- Passes a motor's turning torque to a robot's leg, while a bearing carries the leg. No weight may reach the motor's shaft.
- Datum: top face of the leg's yoke, on the turning axis; z up.
- Yoke: 8 mm reamed centre hole, 3 mm deep; four M2.5 screws come up on a 16 mm circle at 45°.
- Bearing: bore 25.4 mm, inner ring from z = 1.74 to 6.5, resting on a loose ring on the yoke. It may be 0.13 mm narrow and must still be clamped.
- Motor horn: 22 mm, from z = 3.5 to 6.5. Four 2 mm pins stand down to z = 0.5, on a 16 mm circle at 0° and 90°; hole patterns may differ by 0.04 mm.
- A fixed 22 mm collar on the motor ends at z = 7. The hole in the plate round the hub is 29 mm.
- Loads: 3.3 N m torque; 23 N and 1 N m tilt.
- 40 a year, interchangeable.

Torque and weight must part here, so the hub is a cup round the horn that never touches its face. The floor lies at z = 3.2, 0.3 mm below the horn. The pins slide in it. As their holes leave play, one pin may have to carry the whole torque alone: 3.3 N m / 8 mm = 413 N. It bears on 2.4 mm of the floor's depth, below the countersink, so the pressure is 413 N / (2 mm × 2.4 mm) = 86 MPa, against a yield of about 275 MPa for 6061-T6.

The pin holes are reamed to 2.05 mm. That takes up the 0.04 mm between patterns, so any hub fits any horn, at the cost of about 0.35° of play.

Seat, flange and cup must share one axis, so I turn them from 6061-T6 bar. The 25.38 mm seat slides into the bearing. A 28 mm flange rests on the inner ring and turns inside the 29 mm hole. The underside stops 0.2 mm above the yoke, so the four screws always pull on the ring, even a narrow one.

A 7.97 mm spigot centres the yoke. The cup's mouth opens at 45° and passes the fixed collar with nearly 0.4 mm to spare.

The model, in FreeCAD:

```python
"""Hip hub. A cup that slides on the horn. The yoke, at z = 0, draws the thrust ring and the bearing's inner ring up against its flange.
Four pins, set in the horn, slide in its floor; any hub goes on any horn."""

import math
import FreeCAD as App
import Part
from FreeCAD import Vector

M25 = 2.5
HORN_D = 22
HORN_T = 3
HORN_PCD = 16
PILOT_HOLE = 8
SLIP = 0.03
DOWEL_D = 2
HORN_HOLES = [(HORN_PCD / 2 * math.cos(math.radians(a)), HORN_PCD / 2 * math.sin(math.radians(a))) for a in range(45, 360, 90)]
CROSS_HOLES = [(HORN_PCD / 2 * u, HORN_PCD / 2 * v) for u, v in ((1, 0), (0, 1), (-1, 0), (0, -1))]
LEAD_IN = 0.3
YAW_BORE = 25.4
NIP = 0.2  # gap between the hub's underside and the yoke, so that the bearing's inner ring is still clamped when it is 0.13 narrow
HORN_FLOAT = 0.3  # between the horn's face and the hub, so that no weight reaches the servo's shaft
YAW_PASS = 29
HORN_LIFT = 3.5  # of the horn's face over the yoke
HUB_FLOOR, HUB_SHOULDER = HORN_LIFT - HORN_FLOAT, HORN_LIFT + HORN_T  # heights over the yoke
HUB_D, HUB_BORE, HUB_FLANGE_D, HUB_FLANGE_T, HUB_SPIGOT_L = YAW_BORE - 0.02, 5, YAW_PASS - 1, 1, 2  # g6
HUB_PIN_HOLE = DOWEL_D + 0.05  # reamed; the room takes up the 0.04 by which the hole patterns of horn and hub may differ

hub_r = HUB_D / 2
spigot_r = (PILOT_HOLE - SLIP) / 2
pocket_r = (HORN_D + SLIP) / 2
top = HUB_SHOULDER + HUB_FLANGE_T

# half section, as (radius, height)
section = [
    (HUB_BORE / 2, -HUB_SPIGOT_L),
    (spigot_r - LEAD_IN, -HUB_SPIGOT_L),
    (spigot_r, -HUB_SPIGOT_L + LEAD_IN),
    (spigot_r, NIP),
    (hub_r - LEAD_IN, NIP),
    (hub_r, NIP + LEAD_IN),
    (hub_r, HUB_SHOULDER),
    (HUB_FLANGE_D / 2, HUB_SHOULDER),
    (HUB_FLANGE_D / 2, top),
    (pocket_r + HUB_FLANGE_T, top),
    (pocket_r, HUB_SHOULDER),
    (pocket_r, HUB_FLOOR),
    (HUB_BORE / 2, HUB_FLOOR),
]
points = [Vector(r, 0, z) for r, z in section]
profile = Part.Face(Part.makePolygon(points + points[:1]))
hub = profile.revolve(Vector(0, 0, 0), Vector(0, 0, 1), 360)

for x, y in HORN_HOLES:
    hub = hub.cut(Part.makeCylinder(M25 / 2, HUB_FLOOR, Vector(x, y, 0)))

for x, y in CROSS_HOLES:
    hub = hub.cut(Part.makeCylinder(HUB_PIN_HOLE / 2, HUB_FLOOR, Vector(x, y, 0)))
    hub = hub.cut(Part.makeCone(HUB_PIN_HOLE / 2, HUB_PIN_HOLE / 2 + LEAD_IN, LEAD_IN, Vector(x, y, HUB_FLOOR - LEAD_IN)))

result = hub
Part.show(result)
```
